A sealed ultrasonic box hangs inside a tank from two fixings through the wall. This is the one that also lets the cable out. Distances count from the wall's wet face.

- The wall is 3 mm thick with a 27 mm hole. Outside lies 25 mm of insulation.
- The box's back, 2 mm of 316L sheet with a 20.4 mm hole, stands 7 mm into the bath. The joint to it must be watertight.
- A rubber ring, 50 mm outside, 35 mm inside and 2.5 mm thick, seals on the wet face. It should be squeezed to 2 mm.
- Outside, a nut M24 x 2, 40 mm high, draws the box up. It must pass over the cable's gland.
- The gland is M16 x 1.5 with 8 mm of thread, 18 mm across flats. The cable is 7.4 mm thick.
- The fixing carries half of 23 kg. Detergent at 70 °C.
- 72 a year.

All the features share one axis, so the part is turned from bar. 316L matches the box it is welded to and stands the bath.

A land 34 mm across meets the wall round its 27 mm hole, metal to metal. The 50 mm flange starts 2 mm further in, so the rubber ring is squeezed by exactly a fifth, however tight the nut is. The flange is 5 mm thick and ends at 7 mm, where the box's back lies on it. A 20 mm spigot centres the back for welding.

The M24 x 2 thread runs to 47 mm outside the wet face and shows 4 mm beyond the nut. Where it passes the wall it is relieved to 21 mm, so the nut can pull the land right home.

A 14.5 mm bore passes the cable with room to spare and leaves 3.25 mm of wall in the relief. The outer end is tapped 12 mm deep for the gland's 8 mm.

The part in CadQuery (millimetres):

```python
"""Emitter stub."""

import cadquery as cq

GASKET_GAP = 2
EMITTER_SHEET = 2
STUB_THREAD = 24
STUB_LONG = 49
STUB_BORE = 14.5
STUB_FLANGE_D, STUB_FLANGE, STUB_SPIGOT = 50, 5, 20
STUB_LAND, STUB_RELIEF, STUB_TAPPED = 34, (21, 3), 12
STUB_GLAND_THREAD = (16, 8)
EMITTER_BACK = GASKET_GAP + STUB_FLANGE

# A stud that holds the box 7 mm off the tank's wall, whose wet face is z = 0; the bath is on the +z side. The nut draws its land against the wall.
tip, top, (neck, relief) = GASKET_GAP - STUB_LONG, EMITTER_BACK + EMITTER_SHEET, STUB_RELIEF

# A profile of (diameter, z), revolved about z.
profile = [
    (0, tip), (STUB_THREAD - 3, tip), (STUB_THREAD, tip + 1.5), (STUB_THREAD, -relief),
    (neck, -relief), (neck, 0), (STUB_LAND, 0), (STUB_LAND, GASKET_GAP),
    (STUB_FLANGE_D, GASKET_GAP), (STUB_FLANGE_D, EMITTER_BACK),
    (STUB_SPIGOT, EMITTER_BACK), (STUB_SPIGOT, top), (0, top),
]

result = (
    cq.Workplane("XZ")
    .polyline([(d / 2, z) for d, z in profile])
    .close()
    .revolve(360, (0, 0, 0), (0, 1, 0))
    .faces("<Z")
    .workplane(origin=(0, 0, tip))
    .cboreHole(STUB_BORE, STUB_GLAND_THREAD[0], STUB_TAPPED)
)
```
